Each wheel of a small robot car is joined to its gear motor by this part. Distances run outward from the motor's mounting face, in mm.

1. Motor shaft: 4 diameter, ending at 12, with a flat from 4 to 12 that leaves 3.5 across.
2. Two screw heads, 5.6 across, stand 8.5 either side of the shaft and reach out to 4.4. They don't turn.
3. The wheel has a socket for a 12 mm hexagon, open at 17.5 and seated at 22.5. An M4 screw from outside clamps it and reaches in to 16.8.
4. It passes 0.138 N m in both directions, and carries 5.2 N of weight at 18.5.
5. Students change wheels often; the part should stay on the shaft when they do.
6. 8,000 a year.

The hexagon is the widest feature, so I start from 12 mm hexagon bar in brass C360, which turns and taps cleanly. The piece is sawn, turned from both ends, then cross-drilled in a jig.

It runs from 4.5 to 22.5 mm, so it is 18 mm long: it clears the screw heads by 0.1 mm and ends at the wheel's seat. The inner 12 mm is turned to 11 mm diameter, which would pass between the heads with 0.2 mm a side even if they stood higher. The last 6 mm stays hexagonal and fills the 5 mm socket.

The inner end is reamed to 4 mm and takes 7.5 mm of shaft. The outer end is tapped M4, and the wheel screw reaches 5.7 mm in and holds in 5.3 mm of thread, past the lead-in. An M3 cross hole 3.5 mm from the inner end puts a set screw on the middle of the flat, so the coupling stays put when the wheel comes off. Both bores have a 0.4 mm lead-in.

CAD program (CadQuery, mm):

```python
"""Coupling. Reamed for the 4 mm shaft at one end, tapped M4 at the other, and M3 across for the set screw.

It lies along z from its inner end, so z = 0 is 4.5 mm out from the motor's mounting face."""

from math import cos, pi
import cadquery as cq

M3 = 3
SHAFT_D = 4
HEX_AF = 12
COUPLING_L, COUPLING_D, COUPLING_HEX_L, SET_SCREW_Z, EDGE_BREAK = 18, 11, 6, 3.5, 0.4
HEX_CORNER = HEX_AF / cos(pi / 6) / 2


def coupling_profile():
    """The turned outline as (r, z)."""
    r, hex_z, bevel = COUPLING_D / 2, COUPLING_L - COUPLING_HEX_L, HEX_CORNER - HEX_AF / 2
    return [(r - EDGE_BREAK, 0), (r, EDGE_BREAK), (r, hex_z), (HEX_AF / 2, hex_z), (HEX_CORNER, hex_z + bevel), (HEX_CORNER, COUPLING_L - bevel), (HEX_AF / 2, COUPLING_L)]


hexagon = cq.Workplane("XY").polygon(6, 2 * HEX_CORNER).extrude(COUPLING_L)
set_screw_hole = cq.Workplane("XZ", origin=(0, 0, SET_SCREW_Z)).circle(M3 / 2).extrude(-COUPLING_D)

coupling = (
    cq.Workplane("XZ")
    .polyline([(0, 0), *coupling_profile(), (0, COUPLING_L)])
    .close()
    .revolve(360, (0, 0, 0), (0, 1, 0))
    .intersect(hexagon)
    .faces(">Z")
    .workplane(origin=(0, 0, 0))
    .cskHole(SHAFT_D, SHAFT_D + 2 * EDGE_BREAK, 90)
    .faces("<Z")
    .workplane(origin=(0, 0, 0))
    .cskHole(SHAFT_D, SHAFT_D + 2 * EDGE_BREAK, 90)
    .cut(set_screw_hole)
)

result = coupling
```
